- Four of these hang a battery tray under a drone's bottom plate; 2,400 a year.
- Distance between plate and tray: 85 mm, face to face.
- Plate and tray are each 2 mm thick, with 2.7 mm holes in line. Screws enter from outside and reach 4 mm past them.
- Post axes stand 49 mm from the centreline. The battery, 44.5 mm from the centreline to its flank, slides in between them from behind, so a post may be at most 7 mm thick.
- Tray, battery and payload weigh about 1.2 kg together. A hard landing triples that; hard manoeuvres push it sideways with about its own weight.
- Outdoors.

A hard landing puts on average 1.2 × 9.81 × 3 / 4 = 9 N along each post, which is nothing. Sideways load decides. A quarter of 11.8 N at the end of a post held at both ends gives 2.94 × 42.5 = 125 N mm, about 11 MPa at the tapped ends of a 5 mm rod.

The diameter follows from the thread. The plates' holes suit M2.5, and in a 5 mm rod that leaves 1.25 mm of wall round it; a 4 mm rod would leave 0.75 mm. At 5 mm the post also stays 2 mm clear of the battery as it slides past.

It is turned from 6061-T6 bar to 85 mm and tapped 6 mm deep at both ends, more than the 4 mm the screws use. Both ends are alike, so it can't be fitted the wrong way round. Edges are broken by 0.3 mm so that they don't bite into the plates, and the post is anodised.

The model, in OpenSCAD:

```openscad
// Hanger post.

$fn = 96;

EDGE = 0.3;
POST_TAP = 6;
HANGER_D = 5;
HANGER_L = 85;
eps = 0.01;

d = HANGER_D;
length = HANGER_L;
thread = 2.5;
core = 2.05;

r = d / 2;

// Round hole, d across, from z = 0 up to the given depth.
module hole(d, depth) {
    translate([0, 0, -eps])
        cylinder(d = d, h = depth + eps);
}

// Threaded length with the core drilled on past it.
module tapped_hole() {
    hole(thread, POST_TAP);
    hole(core, POST_TAP + 1.5);
}

difference() {
    rotate_extrude()
        polygon([
            [0, 0], [r - EDGE, 0], [r, EDGE],
            [r, length - EDGE], [r - EDGE, length], [0, length]
        ]);

    tapped_hole();
    translate([0, 0, length])
        rotate([180, 0, 0])
            tapped_hole();
}
```
